Each drive wheel of a 1.2 kg teaching robot sits directly on a servo, and this piece hangs that servo under the deck. 400 a year. Datum: the wheel's axis, x to the rear.

The deck's underside is 17.5 above. Its groove, 1.5 deep and 5.2 wide, runs from x = -19.7 to 31.2; behind that the underside is flat to x = 41. Screws of 2.5 mm come down at x = 0 and 36 and end 7 below the underside.

The servo enters from outside. Its case is 20 high, from x = -10.1 to 30.3. A lead grommet 4.4 wide stands 2 mm out of the front end. Lug holes: x = -14.65 and 34.85, 5 above and below the axis.

The tyre meets the floor 36 below the axis and 23 outboard, with 6 N up and 5 N sideways.

The robot can rear up about its wheels. This piece must catch it before 10°, yet clear a level floor by 4 mm.

This is a hanging plate with a servo window and a foot that catches the robot. The groove takes 5 mm sheet, so I rout it from PVC of that thickness.

The window is 40.9 x 20.5, with a notch 2.5 deep and 5 wide at the front for the grommet. Four 2.0 pilots take the lug screws. The most stressed places are the strips beside the window, of which the lug holes leave 13 mm. At the upper holes the wheel loads give 6 x 23 + 5 x 41 = 343 N mm, or about 6 MPa, which is low for PVC.

Cut straight across at 14 below the axis, the rear corner would touch the floor only at about 40°. So the outline drops there to a 4 mm radius ending 31 below the axis. That is 5 mm off the floor and meets it at about 9°.

The tongue in the groove ends at x = 30, and a plain shoulder carries on to 39.5 under the rear screw. A round relief at the step lets the shoulder seat.

The part in OpenSCAD (millimetres):

```openscad
// Servo mount.

$fn = 96;
eps = 0.01;

SHEET = 5;  // yellow PVC
PILOT = 2.0;  // screws of 2.5
PILOT_DEPTH = 8;
HOUSING = 1.5;
HOUSING_R = 1.6;
SERVO_L = 40.4;
SERVO_W = 20;
SERVO_AXIS = 10.1;  // from the nearer end
SERVO_MID = SERVO_AXIS - SERVO_L / 2;
LUG_HOLES = [for (i = [-1, 1], j = [-1, 1]) [SERVO_MID + i * 49.5 / 2, j * 5]];
WINDOW_L = SERVO_L + 0.5;
WINDOW_W = SERVO_W + 0.5;
WINDOW_R = 1.6;
TYRE_D = 72;
AXLE_Z = TYRE_D / 2;
DECK_LOW = 53.5;
MOUNT_FRONT = -18.5;
MOUNT_REAR = 39.5;
MOUNT_LOW = -14;
MOUNT_HIGH = DECK_LOW - AXLE_Z;
MOUNT_SCREWS = [0, 36];
MOUNT_NOTCH_L = 2.5;
MOUNT_NOTCH_W = 5;
MOUNT_TENON = 30;  // from the front edge to here
MOUNT_R = 6;
// the rear corner ends 5 above the floor, and meets it when the nose is 9 degrees up
SKID_ROOT = 22;
SKID_LOW = 5 - AXLE_Z;
SKID_R = 4;
MOUNT_EDGE = [  // x, y, depth
    [MOUNT_SCREWS[0], MOUNT_HIGH + HOUSING, PILOT_DEPTH + HOUSING],
    [MOUNT_SCREWS[1], MOUNT_HIGH, PILOT_DEPTH]
];

function arc(centre, r, from, to, steps = 32) =
    [for (i = [0:steps]) let (a = from + (to - from) * i / steps) centre + r * [cos(a), sin(a)]];

// The angle below the horizontal at which a line from (-half, reach) touches the circle about the origin.
function tapered(half, reach, radius) = acos(radius / norm([half, reach])) - atan2(reach, half);

module holes(points, d) {
    for (p = points)
        translate([p[0], p[1], -eps])
            cylinder(d = d, h = SHEET + 2 * eps);
}

module edge_pilots(pilots) {
    for (p = pilots)
        translate([p[0], p[1] + eps, SHEET / 2])
            rotate([90, 0, 0])
                cylinder(d = PILOT, h = p[2] + eps);
}

module rounded_rectangle(l, w, r) {
    offset(r = r)
        square([l - 2 * r, w - 2 * r], center = true);
}

module outline() {
    skid = [MOUNT_REAR - SKID_R, SKID_LOW + SKID_R];
    lean = tapered(skid[0] - SKID_ROOT, MOUNT_LOW - skid[1], SKID_R);
    root = [SKID_ROOT - MOUNT_R * tan((90 - lean) / 2), MOUNT_LOW - MOUNT_R];
    polygon(concat(
        [[MOUNT_FRONT, MOUNT_HIGH + HOUSING]],
        arc([MOUNT_FRONT + MOUNT_R, MOUNT_LOW + MOUNT_R], MOUNT_R, 180, 270),
        arc(root, MOUNT_R, 90, lean),
        arc(skid, SKID_R, 180 + lean, 360),
        [
            [MOUNT_REAR, MOUNT_HIGH],
            [MOUNT_TENON, MOUNT_HIGH],
            [MOUNT_TENON, MOUNT_HIGH + HOUSING]
        ]
    ));
}

module servo_mount() {
    difference() {
        linear_extrude(SHEET)
            difference() {
                outline();
                translate([MOUNT_TENON + HOUSING_R, MOUNT_HIGH])  // lets the shoulder seat
                    circle(HOUSING_R);
                translate([-SERVO_MID, 0])
                    rounded_rectangle(WINDOW_L, WINDOW_W, WINDOW_R);
                translate([-SERVO_MID - WINDOW_L / 2, 0])  // lets the lead's grommet pass
                    rounded_rectangle(2 * MOUNT_NOTCH_L, MOUNT_NOTCH_W, WINDOW_R);
            }
        holes([for (p = LUG_HOLES) [-p[0], p[1]]], PILOT);
        edge_pilots(MOUNT_EDGE);
    }
}

servo_mount();
```
